This is one half of a toy robot's hollow shoulder and elbow, the half at z ≥ 0. Measure in mm from the ball's centre: x outward along the shaft, y along the arm.

- Shaft coupler: an 8 mm square standing on its corner, x = 43.6 to 52.6, tapering 0.6° a side outward.
- Body shell: a 14.4 mm round seat through a wall from x = 47.3 to 49.3. The shell is split through the seat, and its halves close round the hub. The arm turns in it and must not pull out.
- Other half: meets yours at z = 0 with pegs 2.2 mm across and 3.5 long at (x, y) = (57, -7.5) and (60, 6.5).
- Runner: a tongue centred on x = 59.8, 9 mm wide, from y = 18 to 25.3 and up to z = 7.8, with a lug from y = 20.6 to 23 reaching z = 10.1. The lug on its opposite end is 5 mm high instead of 2.4, and must not fit your half. Outside the tongue, the runner's wrist sits on your elbow: its face runs from y = 24.85 at z = 0 to y = 25.3 at z = 9 and is 12.6 mm wide, and from there the wrist grows to z = 14.5 at y = 35.

Children put 50 N on the runner 62.7 mm from the shaft. We build 200,000 arms of this hand a year.

The arm has to turn the shaft's torque into a push on the runner and take 50 N x 62.7 mm = 3.1 N m. ABS is tough enough for falls and takes cement. A half shell with its joint face on the mould's parting needs no side cores.

The hub is 14 mm across, so it has 0.2 mm a side in the seat. Behind the wall it grows to a 19 mm flange, which cannot pass the 14.4 mm hole. Outside, a 36.6 mm disc covers the shoulder.

The coupler lies in a V-shaped half socket with the coupler's own taper. The pegs enter tapered holes 8 mm deep.

The elbow is half of a 15.8 mm barrel with 1.6 mm walls, cut back for the wrist and slotted for the tongue. A 1.2 mm rib across it supports the tongue's inner end. That rib is notched only as far as the tongue reaches, so the 5 mm lug strikes it and the runner goes in one way up.

The model, in FreeCAD:

```python
"""Left arm socket half."""

import FreeCAD as App
import Part
from FreeCAD import Vector
from math import cos, radians, sin, sqrt, tan

DRAFT, RIB_DRAFT, SHUT_DRAFT = 1, 0.6, 3.5  # outer faces, ribs and bores, and edges where the mould's halves shut on each other
FAR = 70  # beyond every piece
FIT = 0.1  # play a side between mouldings
COUPLER_AF = 8
COUPLER_FLANGE_D = 12
DISC_D, DISC_X, DISC_RIM, DISC_CROWN = 36.6, 49.8, 1.2, 3.2
HUB_D, HUB_X, HUB_FLANGE_D, HUB_FLANGE_X = 14, 43.6, 19, 46.9
FAIRING_BASE, FAIRING_FULL = 51, 2.6
FAIRING = [(-17.1, 52.3, 2.5, 51.4), (-16.5, 54.2, 5.8, 51.4), (-15, 56.7, 9, 51.4), (-12.3, 59.6, 11.6, 51.4), (-7.5, 62.9, 12.7, 51.8), (-1, 65.3, 12.1, 53),
           (6, 66.5, 10.7, 55), (12.5, 66.1, 9, 57.5), (18, 64.6, 7, 59)]  # (y, crown's x, half width, x of the widest line)
FAIRING_FOOT = [50.4, 49, 48, 47.5, 47.5, 47.5, 48.5, 50.8, 53.5]
FAIRING_ROOM, ARM_FLOOR_X = 0.86, 52.6
PADS = [(1.028, [(-20, 10.6), (-12, 10.6), (-5, 9.8), (1.5, 7), (5.3, 3.5), (6.4, 0)]), (1.056, [(-20, 8), (-13, 7.9), (-5, 6.7), (0.5, 4.4), (3.3, 2.2), (4, 0)])]
PAD_BAR_Y, PAD_BAR_L, PAD_BAR_W, PAD_BAR_SIZE = -12.6, 10.4, 1.6, 1.08
KNOB_Y, KNOB_D, KNOB_X = -1.8, 6.4, 67.9
ELBOW_X, ELBOW_Y, ELBOW_D, ELBOW_L, ELBOW_CONE, ELBOW_END_D = 59.1, 20.5, 15.8, 27.4, 2.7, 8.8
ELBOW_DISH_D, ELBOW_DISH = 7.2, 0.7
ELBOW_SLOT = [(1.4, 0.8), (4, 2.2)]  # a quarter of the waisted slot in it
ARM_WALL = 1.6
ARM_PEGS, ARM_PEG_D, ARM_HOLE_L = [(57, -7.5), (60, 6.5)], 2.2, 8
WRIST_Y = 25.3
NECK_W = 9
NECK_L = 15.6
NECK_H = 2.1
NECK_R = 0.4
TEE_H = 5
TEE_Y = WRIST_Y - NECK_H - 2 * FIT
TEE_RIB_T = 1.2  # a rib across the elbow holds the head's far end
RUNNER_X = 59.8
WRIST = [(WRIST_Y, 9), (35, 14.5)]


def flipped(points):
    return [(-u, v) for u, v in points]


def both(points):
    """The points and their mirror images."""
    return [*points, *flipped(points[::-1])]


def polar(radius, angle):
    return radius * cos(radians(angle)), radius * sin(radians(angle))


def slope(angle):
    return tan(radians(angle))


def polygon(points):
    return Part.Face(Part.makePolygon([*points, points[0]]))


def drafted_block(x, y, z, length, width, height, draft):
    """A block centred on (x, y), which rises from z and narrows by the draft."""
    wires = []
    for rise in (0, height):
        u, v = length / 2 - rise * slope(draft), width / 2 - rise * slope(draft)
        corners = [Vector(x + a * u, y + b * v, z + rise) for a, b in ((-1, -1), (1, -1), (1, 1), (-1, 1))]
        wires.append(Part.makePolygon([*corners, corners[0]]))
    return Part.makeLoft(wires, True, True)


def bar(x, y, length, width):
    """A (y, z) face with round ends, long in z."""
    r = width / 2
    z = length / 2 - r
    a, b, c, d = Vector(x, y - r, -z), Vector(x, y + r, -z), Vector(x, y + r, z), Vector(x, y - r, z)
    return Part.Face(Part.Wire([
        Part.Arc(a, Vector(x, y, -length / 2), b).toShape(),
        Part.LineSegment(b, c).toShape(),
        Part.Arc(c, Vector(x, y, length / 2), d).toShape(),
        Part.LineSegment(d, a).toShape(),
    ]))


def rounded_box(angle, full):
    """A point of a unit outline between a circle (full = 2) and a square."""
    u, v = polar(1, angle)
    size = (abs(u) ** full + abs(v) ** full) ** (-1 / full)
    return u * size, v * size


def lofted(sections):
    wires = []
    for points in sections:
        curve = Part.BSplineCurve()
        curve.interpolate(Points=points, PeriodicFlag=True, Parameters=[float(k) for k in range(len(points) + 1)])
        wires.append(Part.Wire([curve.toShape()]))
    return Part.makeLoft(wires, True, False, False, 8)


def fairing(size):
    """The shoulder fairing, scaled about its foot for the pads on it and the room in it."""
    sections = []
    for (y, crown, half, mid), foot in zip(FAIRING, FAIRING_FOOT):
        points = [rounded_box(angle, FAIRING_FULL) for angle in range(180, 540, 18)]
        sections.append([Vector(FAIRING_BASE + (mid + u * (crown - mid if u > 0 else mid - foot) - FAIRING_BASE) * size, y * size, v * half * size) for u, v in points])
    return lofted(sections)


def arm_outside():
    """The outer shape of the arm's half above z = 0."""
    part = fairing(1)
    for size, edge in PADS:
        points = [Vector(DISC_X, y, z) for y, z in [*edge, *[(y, -z) for y, z in edge[-2::-1]]]]
        curve = Part.BSplineCurve()
        curve.interpolate(points)
        shield = Part.Face(Part.Wire([curve.toShape(), Part.LineSegment(points[-1], points[0]).toShape()]))
        part = part.fuse(fairing(size).common(shield.extrude(Vector(FAR, 0, 0))))
    pad_bar = bar(FAIRING_BASE + 4, PAD_BAR_Y, PAD_BAR_L, PAD_BAR_W).extrude(Vector(FAR, 0, 0))
    part = part.fuse(fairing(PAD_BAR_SIZE).common(pad_bar))
    part = part.cut(Part.makeBox(DISC_X + DISC_RIM / 2, 2 * FAR, 2 * FAR, Vector(0, -FAR, -FAR)))

    # hub, disc
    points = [Vector(x, y, 0) for x, y in [
        (DISC_X + DISC_CROWN, 0), (HUB_X, 0), (HUB_X, COUPLER_FLANGE_D / 2), (HUB_X + 0.1, HUB_FLANGE_D / 2), (HUB_FLANGE_X - 0.2, HUB_FLANGE_D / 2),
        (HUB_FLANGE_X, HUB_D / 2), (DISC_X - 0.2, HUB_D / 2), (DISC_X + 0.1, DISC_D / 2), (DISC_X + DISC_RIM, DISC_D / 2)]]
    crown = Part.Arc(points[-1], Vector(DISC_X + DISC_CROWN - 0.7, DISC_D / 3, 0), points[0]).toShape()
    profile = Part.Face(Part.Wire([*Part.makePolygon(points).Edges, crown]))
    part = part.fuse(profile.revolve(Vector(0, 0, 0), Vector(1, 0, 0), 360))

    # knob
    start, end = Vector(KNOB_X - 1, KNOB_Y + KNOB_D / 2, 0), Vector(KNOB_X, KNOB_Y + KNOB_D / 2 - 1, 0)
    u, v = polar(1, 45)
    rounding = Part.Arc(start, Vector(KNOB_X - 1 + u, KNOB_Y + KNOB_D / 2 - 1 + v, 0), end).toShape()
    back = Part.makePolygon([Vector(KNOB_X - 0.25, KNOB_Y, 0), Vector(KNOB_X - 5, KNOB_Y, 0), Vector(KNOB_X - 5, KNOB_Y + KNOB_D / 2, 0), start])
    front = Part.makePolygon([end, Vector(KNOB_X, KNOB_Y + KNOB_D / 4, 0), Vector(KNOB_X - 0.25, KNOB_Y + KNOB_D / 5, 0), Vector(KNOB_X - 0.25, KNOB_Y, 0)])
    profile = Part.Face(Part.Wire([*back.Edges, rounding, *front.Edges]))
    part = part.fuse(profile.revolve(Vector(0, KNOB_Y, 0), Vector(1, 0, 0), 360))

    part = part.fuse(elbow(0)).removeSplitter()
    return part.cut(Part.makeBox(2 * FAR, 2 * FAR, FAR, Vector(-FAR, -FAR, -FAR)))


def elbow(depth):
    """The barrel at the elbow, so deep under its outside."""
    radius, end = ELBOW_D / 2 - depth, ELBOW_L / 2 - depth - (ELBOW_DISH if depth else 0)
    straight = ELBOW_L / 2 - ELBOW_CONE - depth / 2
    points = [(0, -1), (radius + slope(DRAFT), -1), (radius - straight * slope(DRAFT), straight), (ELBOW_END_D / 2 - depth / 4, end), (0, end)]
    profile = polygon([Vector(ELBOW_X + u, ELBOW_Y, z) for u, z in points])
    return profile.revolve(Vector(ELBOW_X, ELBOW_Y, 0), Vector(0, 0, 1), 360)


def arm_socket():
    """The tapered socket for the coupler."""
    start = HUB_X - 1
    grow = FIT / 2 + (HUB_X - start) * slope(RIB_DRAFT)
    side = COUPLER_AF + 2 * grow
    socket = drafted_block(0, 0, 0, side, side, ARM_FLOOR_X + 1 - start, RIB_DRAFT)
    socket.rotate(Vector(0, 0, 0), Vector(0, 0, 1), 45)
    socket.rotate(Vector(0, 0, 0), Vector(0, 1, 0), 90)
    socket.translate(Vector(start, 0, 0))
    return socket


def wrist_notch():
    """Where the runner's wrist sits on the elbow, with the slot for its neck."""
    (y0, z0), (y1, z1) = WRIST
    reach = ELBOW_D / 2 + 1
    points = [(y0 - (z0 + 1) * slope(SHUT_DRAFT), -1), (y1, -1), (y1, z1 + 2 * FIT), (y0, z0 + 2 * FIT)]
    notch = polygon([Vector(ELBOW_X - reach, y, z) for y, z in points]).extrude(Vector(2 * reach, 0, 0))
    slot = drafted_block(RUNNER_X, y0, -1, NECK_W + 2 * FIT, 2 * NECK_H + 2, NECK_L / 2 + NECK_R + FIT + 1, RIB_DRAFT)
    # the slot's edges are broken for the neck's fillets
    y = y0 - (z0 + 1) * slope(SHUT_DRAFT) + FIT
    half = NECK_W / 2 + FIT + NECK_R
    depth = 2 * NECK_R
    mouth = polygon([Vector(RUNNER_X - half, y, -1), Vector(RUNNER_X - half + depth, y - depth, -1),
                     Vector(RUNNER_X + half - depth, y - depth, -1), Vector(RUNNER_X + half, y, -1)])
    rise = NECK_L / 2 + 1 + FIT
    return notch.fuse(slot).fuse(mouth.extrude(Vector(0, rise * slope(SHUT_DRAFT), rise))).removeSplitter()


def tee_rib():
    """The rib across the elbow, notched for the runner's neck alone behind the short lug."""
    rib = drafted_block(ELBOW_X, TEE_Y - TEE_H + ARM_WALL / 2, -2, ELBOW_D - ARM_WALL, TEE_RIB_T, ELBOW_L, -RIB_DRAFT)
    return rib.cut(drafted_block(RUNNER_X, TEE_Y - TEE_H, -3, NECK_W + 3 * FIT, TEE_H, NECK_L / 2 + FIT + 3, RIB_DRAFT))


def arm_half():
    """Drawn above z = 0."""
    inside = fairing(FAIRING_ROOM).cut(elbow(0.1)).cut(Part.makeBox(2 * FAR, FAR, 2 * FAR, Vector(-FAR, ELBOW_Y - 3, -FAR)))
    inside = inside.fuse(elbow(ARM_WALL).cut(tee_rib()))
    room = drafted_block(ARM_FLOOR_X + FAR / 2, WRIST_Y - NECK_H - FIT / 2 - FAR / 2, -1, FAR, FAR, ELBOW_L, RIB_DRAFT).common(inside)
    for x, y in ARM_PEGS:
        radius, length = (ARM_PEG_D + 2.2) / 2, ELBOW_L + 2
        room = room.cut(Part.makeCone(radius, radius + length * slope(RIB_DRAFT), length, Vector(x, y, -2)))

    half = arm_outside().cut(room).cut(arm_socket()).cut(wrist_notch())

    # a mock screw head in the barrel's end
    top = ELBOW_L / 2
    half = half.cut(Part.makeCylinder(ELBOW_DISH_D / 2, ELBOW_DISH, Vector(ELBOW_X, ELBOW_Y, top - ELBOW_DISH / 2)))
    points = both([*[(u, -v) for u, v in ELBOW_SLOT], *ELBOW_SLOT[::-1]])
    slot = polygon([Vector(ELBOW_X + (u - v) / sqrt(2), ELBOW_Y + (u + v) / sqrt(2), top - ELBOW_DISH) for u, v in points])
    slot = slot.extrude(Vector(0, 0, ELBOW_DISH))
    half = half.cut(slot.common(Part.makeCylinder(ELBOW_DISH_D / 2, ELBOW_DISH, Vector(ELBOW_X, ELBOW_Y, top - ELBOW_DISH))))

    for x, y in ARM_PEGS:
        half = half.cut(Part.makeCone(ARM_PEG_D / 2 + 0.03, ARM_PEG_D / 2 - 0.2, ARM_HOLE_L, Vector(x, y, 0)))
    return half.removeSplitter()


result = arm_half()
Part.show(result)
```
